Top plate of the tilting box under a welding table; 150 a year. Datum: spindle axis and upper face, x forward, y across.

- Spindle's bearing tube: 200 mm, on the datum.
- Side plates below: outer faces at y = ±425, from x = -250 to 280. Cross webs at x = ±108 form closed bays beside the tube; a hand must reach into both.
- Rotation reducer below, axis at (-270.6, 242): 58 mm shaft, 250 mm seat ring, M12 threads every 45° from 22.5° on a 215 mm circle, bolted from above.
- Table gear: 294 mm radius, 18 mm above. Its guard starts at 3 mm, with M6 feet at (143, ±282) and (-353, 315).
- Brush gear: two M8 screws in the front edge, y = ±150.
- Eye bolts at (0, ±387).
- With the table vertical, 1,000 kg pushes the tube forward with 9.81 x 785/290 = 26.6 kN.

One plate holds both the spindle and its drive, which fixes their distance. I cut it from 20 mm S235 on the laser: 530 x 850 mm, with a round ear of 135 mm radius. The ear carries the reducer behind the rear edge and leaves a 10 mm ledge round the seat ring for its weld.

The 26.6 kN acts in the plate's own plane and causes only about 6 MPa. The thickness serves the details: M8 threads in the edge, and counterbores 13 mm deep. With their lock washers, the M12 heads then stand 1.5 mm proud, under a guard that starts at 3 mm.

Only six of the eight reducer bolts are used. The other two would lie under the table gear, where no key reaches.

Hand holes of 176 x 124 mm open both bays, but only until the spindle goes in with the table gear. The gear then covers all but a strip 13 to 27 mm wide of each hole, 18 mm up. Its own 80 mm holes, on a 380 mm circle, bare at most another 47 mm of the width, and no hand passes. Whatever needs a hand in the bays is done before that, or with the spindle out again. Bolt holes and threads are made after welding, measured from the bearing tube's axis, because welding moves the plate.

The part in CadQuery (millimetres):

```python
"""Cradle top. Its upper face is on z = 0; the ear carries the rotation drive."""

from math import atan2, cos, degrees, radians, sin, sqrt
import cadquery as cq

WELD_PLAY = 0.4  # on the diameter, between a cut hole and what is welded into it
MODULE = 6
GEAR_TEETH, TURN_TEETH = 96, 25
BOX_130_CIRCLE, BOX_130_FIRST = 215, 22.5
CRADLE_Y = 425
TOP_T = 20
CRADLE_REAR = -250
CRADLE_FRONT = 280
HATCH_L, HATCH_W, HATCH_Y, SLING_Y = 176, 124, 245, 387
EAR_R = 135
TURN_CENTRES = MODULE * (GEAR_TEETH + TURN_TEETH) / 2
TURN_Y = 242
TURN_X = -sqrt(TURN_CENTRES**2 - TURN_Y**2)
TURN_ANGLE = degrees(atan2(TURN_Y, TURN_X))
HOUSING_D = 200
GUARD_R = 299
GUARD_NOSE_R = 93
GUARD_T = 2
GUARD_ARCS = (((0, 0), GUARD_R), ((TURN_X, TURN_Y), GUARD_NOSE_R), ((-395, 15), 30))  # middle and radius: round gear, pinion, and the corner over the reducer's input stage
TAB_HOLE = 15
TABS_BELOW = ((0, -63), (0, 63), (1, TURN_ANGLE))  # arc, and angle on it
BAR_PITCH = 300
PITCH = {3: 0.5, 4: 0.7, 5: 0.8, 6: 1, 8: 1.25, 10: 1.5, 12: 1.75, 14: 2, 16: 2, 20: 2.5}
M12_CLEAR, M12_SINK_D, M12_SINK = 13.5, 20, 13  # hole and counterbore of a cap screw


def polar(r, angle):
    return r * cos(radians(angle)), r * sin(radians(angle))


def circle_of(d, count, start=0):
    return [polar(d / 2, start + 360 * k / count) for k in range(count)]


def drill(body, face, places, d, depth):
    """Holes into a face."""
    return body.cut(cq.Workplane(face).pushPoints(places).circle(d / 2).extrude(-depth))


def tap(body, face, places, d, depth):
    """Blind threads, drilled three pitches deeper."""
    body = drill(body, face, places, d, depth)
    return drill(body, face, places, round(d - PITCH[d], 1), depth + 3 * PITCH[d])


def tab_hole(arc, angle):
    """Middle of the screw hole in a guard tab."""
    (x, y), r = GUARD_ARCS[arc]
    u, v = polar(r + GUARD_T + TAB_HOLE, angle)
    return x + u, y + v


GUARD_TABS = [tab_hole(arc, angle) for arc, angle in TABS_BELOW]
FLANGE_BOLTS = circle_of(BOX_130_CIRCLE, 8, BOX_130_FIRST)[:6]  # the last two would lie under the table gear, out of a key's reach
DRIVE_BOLTS = [(TURN_X + x, TURN_Y + y) for x, y in FLANGE_BOLTS]

UPPER = cq.Plane.XY()
FRONT = cq.Plane.YZ(origin=(CRADLE_FRONT, 0, 0))

ear = cq.Workplane("XY").center(TURN_X, TURN_Y).circle(EAR_R).extrude(-TOP_T)
hatches = (
    cq.Workplane("XY")
    .pushPoints([(0, -HATCH_Y), (0, HATCH_Y)])
    .rect(HATCH_L, HATCH_W)
    .extrude(-TOP_T)
    .edges("|Z")
    .fillet(15)
)

top = (
    cq.Workplane("XY")
    .box(CRADLE_FRONT - CRADLE_REAR, 2 * CRADLE_Y, TOP_T, centered=(False, True, False))
    .translate((CRADLE_REAR, 0, -TOP_T))
    .union(ear)
    .cut(hatches)
)
top = drill(top, UPPER, [(TURN_X, TURN_Y)], 2 * 35, TOP_T)
top = drill(top, UPPER, [(0, 0)], HOUSING_D + WELD_PLAY, TOP_T)
top = drill(top, UPPER, [(0, -SLING_Y), (0, SLING_Y)], 20, TOP_T)  # for eye bolts
top = drill(top, UPPER, DRIVE_BOLTS, M12_CLEAR, TOP_T)
top = drill(top, UPPER, DRIVE_BOLTS, M12_SINK_D, M12_SINK)
top = tap(top, UPPER, GUARD_TABS, 6, 12)
top = tap(top, FRONT, [(s * BAR_PITCH / 2, -TOP_T / 2) for s in (-1, 1)], 8, 20)

result = top
```
